Moulded battery cells widen upward, but the plates inside must stand parallel so that the mats between them are squeezed evenly. This part fills the space between a flat plate stack and one long wall of the cell. Heights are from the battery's underside.

- The stack's face is upright. The wall leans away from it by 0.5°, and the gap is 0.4 mm at a height of 4.8 mm.
- Below 4.8 mm the cell's floor corner is rounded.
- A metal strap lies overhead at 242 mm.
- The cell is 175.4 mm long at the floor, with 1 mm corner radii.
- The part is lowered into the cell together with the squeezed stack, and must not ride up later.
- It stands in sulphuric acid for years.
- Two a cell, 600,000 a year.

A plain wedge does this with one constant section, so it can be extruded, calendered to its taper and sawn to length. Polypropylene stands up to the acid and slides easily down the wall.

The section is 0.4 mm thick at the foot and 2.5 mm at the top, 236 mm higher, which is exactly the wall's 0.5°. One face therefore lies on the wall while the other stays upright against the stack.

It rests just above the floor's rounding and ends 1.2 mm below the strap. A warm battery needs that room: over 25 K polypropylene (about 0.00012 per K) grows 0.7 mm in this height, and the lead plates that carry the strap only 0.2 mm, so a wedge of 237 mm, with 0.2 mm of room, would be about 0.3 mm too tall and press on the strap. At 236 mm about 0.7 mm stays free when warm. The strap stops the wedge from riding up by more than the 1.2 mm, and even if it rode up so far, the squeeze would slacken by only 0.01 mm. The length of 173 mm leaves 1.2 mm at each end at the floor, clear of the corner radii. Shut in on every side, it needs no clip or glue.

The model, in CadQuery:

```python
"""Shim. A wedge that fills the draft of a cell's wall, so that the plates stand parallel and the mats are squeezed evenly.
Z = 0 is its foot, 4.8 mm above the battery's underside"""

from math import radians, tan
import cadquery as cq

DRAFT = 0.5
SLOPE = tan(radians(DRAFT))
SHIM_EDGE, SHIM_L, SHIM_H = 0.4, 173, 236  # shut in between the cell's corners, its floor and the straps, with room to grow when warm
SHIM_SECTION = [(0, 0), (SHIM_EDGE, 0), (SHIM_EDGE + SHIM_H * SLOPE, SHIM_H), (0, SHIM_H)]

shim = cq.Workplane("XZ").polyline(SHIM_SECTION).close().extrude(SHIM_L / 2, both=True)

result = shim
```
